Two of these frames cross under the seat of a folding chair and carry the sitter. Distances run along the legs from the crossing axis. The two legs are 460 mm apart, and 6 mm pins pass through both front to back: at the crossing, 330.3 mm below it (to an upright) and 124 mm above it (to a link). The seat rail's axis is 274 mm above. It carries a cloth sleeve, 370 mm long with a 28 mm bore, that is threaded on over a leg. The sleeve's middle lies 14 mm to one side of the rail's, and the sleeve narrows to a seam 68 mm in toward the middle of the seat. Neighbouring tubes and links come within 15.5 mm of each leg's axis, and nothing may reach more than 21 mm from the low pin. In use the legs slope at 30.4 degrees to level. The rail takes 665 N down and an inward cloth pull of 2.5 kN, and each low pin pushes up with 332 N. Outdoor use; 120,000 a year.

Legs and rail are one tube bent to a U, so the sleeve slides round without meeting a joint. The tube is 25 mm across, which leaves 3 mm to its neighbours and 3 mm in the sleeve's bore.

At the crossing each leg bends with 332 N x 285 mm = 95 Nm. With a 2 mm wall the modulus is 770 mm³ and the stress 123 MPa. At the edges of the pin holes there I estimate 168 MPa. The rail is worse, at an estimated 175 MPa, so I use 6061-T6, which yields at 240. A load test should settle that margin.

The bends have a 50 mm radius and are made in the soft temper, then the tube is aged and powder coated. They leave 360 mm of straight rail. As the sleeve sits 14 mm off the middle, one end stops 9 mm short of a bend, and the last 19 mm at the other end lie on one, where the tube drops up to 3.8 mm. That is more than the 3 mm in the bore, but the tube drops inward, where the sleeve runs on to its seam, so the cloth has to give only a little.

The legs run 14 mm past the low pin, so their corners stay within 19 mm of it.

The model, in FreeCAD:

```python
"""Cross frame. A U about its centre pivots, with the seat rail up."""

from math import hypot, sqrt
import FreeCAD as App
import Part
from FreeCAD import Vector

TUBE = 25
CROSS_R = 50
CROSS_WALL = 2
WIDTH, DEPTH = 570, 460  # between the centres of the uprights
LOW_Z = 126
CENTRE_Z = 293
RAIL_AT, LINK_AT, TAIL = 274, 124, 14  # along a cross leg from its centre; beyond its low pivot
LOW_AT = hypot(WIDTH / 2, CENTRE_Z - LOW_Z)
RIVET = 6
HOLE_PLAY = 0.3
HOLE = RIVET + HOLE_PLAY
CROSS_HOLES = (-LOW_AT, 0, LINK_AT)

foot = Vector(0, -DEPTH / 2, -LOW_AT - TAIL)
bend_1 = Vector(0, -DEPTH / 2, RAIL_AT - CROSS_R)
rail_1 = Vector(0, -DEPTH / 2 + CROSS_R, RAIL_AT)
rail_2 = Vector(0, DEPTH / 2 - CROSS_R, RAIL_AT)
bend_2 = Vector(0, DEPTH / 2, RAIL_AT - CROSS_R)
end = Vector(0, DEPTH / 2, -LOW_AT - TAIL)

inset = CROSS_R * (1 - sqrt(0.5))  # from the sharp corner to the middle of the bend, along y and z
mid_1 = Vector(0, -DEPTH / 2 + inset, RAIL_AT - inset)
mid_2 = Vector(0, DEPTH / 2 - inset, RAIL_AT - inset)

cross_path = Part.Wire([
    Part.LineSegment(foot, bend_1).toShape(),
    Part.Arc(bend_1, mid_1, rail_1).toShape(),
    Part.LineSegment(rail_1, rail_2).toShape(),
    Part.Arc(rail_2, mid_2, bend_2).toShape(),
    Part.LineSegment(bend_2, end).toShape(),
])


def sweep(radius):
    profile = Part.Wire([Part.makeCircle(radius, foot)])
    return cross_path.makePipeShell([profile], True, False)


frame = sweep(TUBE / 2).cut(sweep(TUBE / 2 - CROSS_WALL))

# Cutters for the rivet holes, from front to back through both legs
drills = [
    Part.makeCylinder(HOLE / 2, DEPTH + 2 * TUBE, Vector(0, -DEPTH / 2 - TUBE, z), Vector(0, 1, 0))
    for z in CROSS_HOLES
]

result = frame.cut(drills)
Part.show(result)
```
